An acid pump's diaphragm is moulded in PFA with a 0.8 mm web and a flat hub 46 mm in diameter, and it may not be pierced. Design the part that ties the hub's wet side to the pump's shaft, whose end is 10 mm behind the hub, 19.8 mm in diameter and tapped M14 x 1.5 for 24.5 mm. The part travels 8 mm either way, at one end into a 62 mm pocket, and stops against the pocket's floor, which has a 30 mm hole in its middle, with up to 2.4 kN; liquid at 0.6 bar on the suction can pull on the joint with 0.06 MPa x 5750 mm² = 345 N. It works in HF, other acids and slurries at 5 to 100 °C, where metal is not allowed, and 1,000 are needed a year, two to a pump.

With no hole allowed in the diaphragm, the plate has to be fused to it. That calls for PFA, the diaphragm's own material, which melts and joins where PTFE would not. The plate and its stud are turned in one piece, so there is no joint between them to leak or loosen.

The plate is 10 mm thick, to fill the distance from hub to shaft, and 56 mm in diameter, which leaves 3 mm all round in the pocket. A 5 mm radius on the diaphragm side leaves a 46 mm flat for the fused joint. Beyond it the thin web rolls on the radius, where a sharp edge would crease it.

The back face is flat. It seats on the shaft and takes the stop load: 2400 / (π/4 x (56² - 30²)) = 1.4 MPa.

The M14 stud is 22 mm long and ends short of the tapped hole's bottom. At its 11.9 mm relief, the pull gives 345 / 111 = 3.1 MPa.

The model, in OpenSCAD:

```openscad
// Inner plate. Its flat face is fused to the diaphragm, and its stud screws into the shaft.

$fn = 96;

M14 = [14, 1.5];
RELIEF = 1.6;  // pitches
HUB_D = 46;
ROLL_R = 5;
PLATE_D = HUB_D + 2 * ROLL_R;
INNER_T = 10;
SHAFT_STUD = 22;

// Section points [radius, z] of an outside thread, z rising: a lead-in chamfer, and a relief at the shoulder.
function stud(thread, tip, shoulder) =
    let (
        d = thread[0],
        pitch = thread[1],
        root = d - 1.4 * pitch,
        relief = shoulder - RELIEF * pitch
    )
    [
        [root / 2, tip],
        [d / 2, tip + 0.4 * pitch],
        [d / 2, relief],
        [root / 2, relief],
        [root / 2, shoulder]
    ];

// Points of a rounded upper outer corner, from the side up to the top.
function rounded(d, z, r) =
    [for (a = [0 : 3.75 : 90]) [d / 2 - r + r * cos(a), z - r + r * sin(a)]];

rotate_extrude()
    polygon(concat(
        [[0, -SHAFT_STUD]],
        stud(M14, -SHAFT_STUD, 0),
        [[PLATE_D / 2, 0]],
        rounded(PLATE_D, INNER_T, ROLL_R),
        [[0, INNER_T]]
    ));
```
